A tape roll's hub turns on this part, which stands out from one side of a 2.5 mm steel frame plate with a 6.1 mm hole. Measured from the plate's face, the hub's 8.2 mm bore runs from 1.5 to 40, followed by an M6 washer, a brake spring and an M6 lock nut in a hand knob, which works between 54 and 63.5 and must also come right off; the tape pulls at 26 with up to 16 N. The dispenser works outdoors on damp soil, the joint in the plate must never loosen as the hub turns, and one is made each year.

The spindle is held at one end only, so that rolls can be changed from the other. The pull bends it at the plate with 16 × 26 = 416 N mm, or 20 MPa in the 6 mm stub, so strength is no worry.

A turning hub could work a screwed joint loose. I rivet the stub over behind the plate instead, to a head 10 mm across. A 12 mm collar, 1.5 thick, bears on the plate's other face and is also the hub's end stop.

The hub runs on an 8 mm journal, with 0.2 mm of play. The journal ends 1 mm inside the hub, so the washer presses on the hub and not on the step. From there the spindle is 6 mm, threaded at its end, and 65.5 mm long from the plate, which covers the nut's whole travel.

Stainless 304 rivets without cracking and resists the damp. It is turned from bar, with a plain 6 mm stub 6.3 long: 2.5 for the plate, and 3.8 that riveting turns into the head drawn below.

The part in CadQuery (millimetres):

```python
"""Spindle, drawn as riveted. The plate's face lies at z = 26, the tape pulls at z = 0, and the free end points to -z."""

import cadquery as cq

LEAD = 0.4  # lead-in chamfer
FRAME_T = 2.5
FRAME_Y = 26
HUB_WELL = -14
SPINDLE_D = 8
SPINDLE_THREAD = 6
COLLAR_Y = 24.5
SPINDLE_END, SPINDLE_STUB, SPINDLE_HEAD = -39.5, 6, (10, 1.5)


def drill_point(at, way, d):
    """The cone that a 118 degree drill leaves."""
    return cq.Workplane(obj=cq.Solid.makeCone(d / 2, 0, 0.3 * d, cq.Vector(*at), cq.Vector(*way)))


SPINDLE_PROFILE = [(2.4, SPINDLE_END), (SPINDLE_THREAD / 2, SPINDLE_END + 0.6), (SPINDLE_THREAD / 2, HUB_WELL + 1), (SPINDLE_D / 2 - LEAD, HUB_WELL + 1), (SPINDLE_D / 2, HUB_WELL + 1 + LEAD),
                   (SPINDLE_D / 2, COLLAR_Y), (6, COLLAR_Y), (6, FRAME_Y), (SPINDLE_STUB / 2, FRAME_Y)]

outside, (head_d, head_h) = FRAME_Y + FRAME_T, SPINDLE_HEAD
top, head_r = outside + head_h, head_h - 0.2

spindle = (  # riveted to the frame
    cq.Workplane("XZ")
    .polyline([(0, SPINDLE_END), *SPINDLE_PROFILE, (SPINDLE_STUB / 2, outside), (head_d / 2, outside)])
    .lineTo(head_d / 2, top - head_r)
    .tangentArcPoint((head_d / 2 - head_r, top), relative=False)
    .lineTo(0, top)
    .close()
    .revolve(360, (0, 0), (0, 1))
    .cut(drill_point((0, 0, top), (0, 0, -1), 3))  # the punch's dimple
)

result = spindle
```
